Inside a vacuum coater, upright posts carry the evaporation sources and their current. This small part joins each post to the terminal beneath it, and lets the post be unscrewed.

Heights are above the baseplate. The terminal ends in a flat shoulder at 50, at least 15.8 across, with an M6 stud 8 long. The post is 304 stainless, 7.94 thick. Its shoulder is at 76, with an M6 stud 8 long below it, and its top is at 217. Both shoulders must seat firmly, since the current crosses there. On two of the five, the clamp of a filament leg also slides down over this part: its bore is 11.1, it reaches from 53 to 68, and an M4 set screw at 62 holds it.

Expect 90 A at most, and 10 N sideways at the post's top when someone changes a source. The chamber is pumped to 2e-7 mbar, so no air may stay trapped. Metal vapour and a glow discharge reach the part, and it is cleaned by scrubbing.

There are five in a machine: 500 a year.

Two studs meet end to end here, so the part is a threaded sleeve, 26 mm long to fill the space between the shoulders. I turn it from 304 stainless, which stands vacuum, plasma and scrubbing without a coating. But the post is 304 too, and bare threads of that steel seize on each other. So I have both threads rubbed with dry molybdenum disulphide before assembly, and again after each cleaning; the shoulders stay bare for the current.

A 5 mm bore goes right through and serves as the core hole for both M6 threads. Each thread is 10 mm deep for an 8 mm stud, so the shoulders seat before a stud runs out of thread. Between the studs' ends 10 mm stay empty. A 2 mm cross hole opens that space to the chamber; otherwise its air would leak out past the threads for hours. On two sleeves the filament leg's clamp covers it, and the set screw can pull the clamp tight over a single mouth. So the hole goes through both walls: one of its mouths then always has at least 0.05 mm of clearance before it.

The outside is 11 mm, which leaves 2.5 mm round the threads. At the foot, 10 N on a lever of 167 mm give 10 × 167 / 119 = 14 MPa. At the flats it is 10 × 148 / 99 = 15 MPa, and at the cross hole 10 × 152.5 / 88 = 17 MPa, or about 50 at the hole's edge; 304 yields at 200. Steel conducts poorly, but the piece is short: 0.00072 × (19 / 67 + 7 / 58) = 0.00029 Ω, or 2.4 W at 90 A.

On a smooth, round sleeve a spanner would find no hold, and it might come off the terminal with the post. So it has two flats, 9 mm across, from 69 to 76, above the clamp. They leave 1.5 mm round the thread.

The model, in FreeCAD:

```python
"""Post socket."""

import FreeCAD as App
import Part
from FreeCAD import Vector

X = Vector(1, 0, 0)
Z = Vector(0, 0, 1)
STUD = 8
VENT_D = 2
STEM_TOP = 50
POST_FOOT = 76
FLATS = 9  # across, for a spanner
FLATS_FOOT = 69  # above the filament leg's clamp


def rod(d, length, at=Vector(0, 0, 0), way=Z):
    return Part.makeCylinder(d / 2, length, at, way)


def vent(z, r):
    """Lets the space between the studs be pumped out: a cross hole at z, through both walls"""
    return rod(VENT_D, 2 * r + 2, Vector(-r - 1, 0, z), X)


piece = rod(11, POST_FOOT - STEM_TOP, Vector(0, 0, STEM_TOP))
piece = piece.cut(rod(5, POST_FOOT - STEM_TOP, Vector(0, 0, STEM_TOP)))
for z, way in ((STEM_TOP, Z), (POST_FOOT, -Z)):
    piece = piece.cut(rod(6, STUD + 2, Vector(0, 0, z), way))  # M6, rubbed with dry molybdenum disulphide
piece = piece.cut(vent(POST_FOOT - STUD - 3.5, 5.5))
for y in (FLATS / 2, -FLATS / 2 - 2):
    piece = piece.cut(Part.makeBox(12, 2, POST_FOOT - FLATS_FOOT, Vector(-6, y, FLATS_FOOT)))

result = piece.removeSplitter()
Part.show(result)
```
